Under the hub of a small quadcopter, this plate holds four arms up against a second plate above them. Measured from the craft's centre, the arms lie at 45, 135, 225 and 315 degrees and are about 15.5 mm wide where they leave the hub; on each arm's axis, M3 button-head screws with 5.7 mm heads come up through the plate at 21.57 and 35.5 mm. A motor 117.5 mm out lifts each arm with 13 N, which presses the arm's inner end down on the plate at the inner screw with 13 x 82 / 13.9 = 77 N; the craft lands on grass and dust, must be as light as possible, and 300 are built a year.

The load sits directly over the inner screws, so the plate hardly bends. Under a 5.7 mm head with a 3.2 mm hole the bearing area is 17.5 mm², and 77 N gives only 4.4 MPa. Sheet of 1.5 mm is enough; 2 mm would add about 3 g to a 10 g piece.

I rout it from aluminium 7075-T6, which needs no press tool at 300 a year, and anodise it black. The shape is a plain X that follows the arms. Towards their ends its legs are 14.4 mm wide, half a millimetre or more inside each arm's edge, so no thin rim sticks out there to catch on the ground. They end 40.5 mm from the centre, which leaves 2.1 mm of plate beyond the outer screw head. The ends have 5 mm corners. Where the legs meet, 19 mm radii spread the load from one leg into the next instead of leaving a sharp inside corner.

The part in CadQuery (millimetres):

```python
"""Bottom plate."""

import math
import cadquery as cq

ARM_ANGLES = (45, 135, 225, 315)
CROSS_T = 1.5  # bottom plate
M3_CLEAR = 3.2
STACK = 30.5  # standard 30.5 mm square for flight stacks
STACK_R = STACK / math.sqrt(2)
ARM_SCREW_R = 35.5
CROSS_HALF, CROSS_R, CROSS_END_R, CROSS_WEB_R = 7.2, 40.5, 5, 19  # bottom plate

# the cross is drawn along X and Y, then turned onto the arms
plate = (
    cq.Workplane("XY")
    .rect(2 * CROSS_R, 2 * CROSS_HALF)
    .extrude(CROSS_T)
    .union(cq.Workplane("XY").rect(2 * CROSS_HALF, 2 * CROSS_R).extrude(CROSS_T))
)
plate = plate.edges("|Z and (>X or <X or >Y or <Y)").fillet(CROSS_END_R)
plate = (
    plate.edges("|Z")
    .edges(
        cq.selectors.BoxSelector(
            (-CROSS_HALF - 1, -CROSS_HALF - 1, -1),
            (CROSS_HALF + 1, CROSS_HALF + 1, CROSS_T + 1),
        )
    )
    .fillet(CROSS_WEB_R)
)

for radius in (STACK_R, ARM_SCREW_R):
    plate = (
        plate.faces(">Z")
        .workplane(origin=(0, 0, 0))
        .polarArray(radius, 0, 360, len(ARM_ANGLES))
        .hole(M3_CLEAR)
    )

result = plate.rotate((0, 0, 0), (0, 0, 1), ARM_ANGLES[0])
```
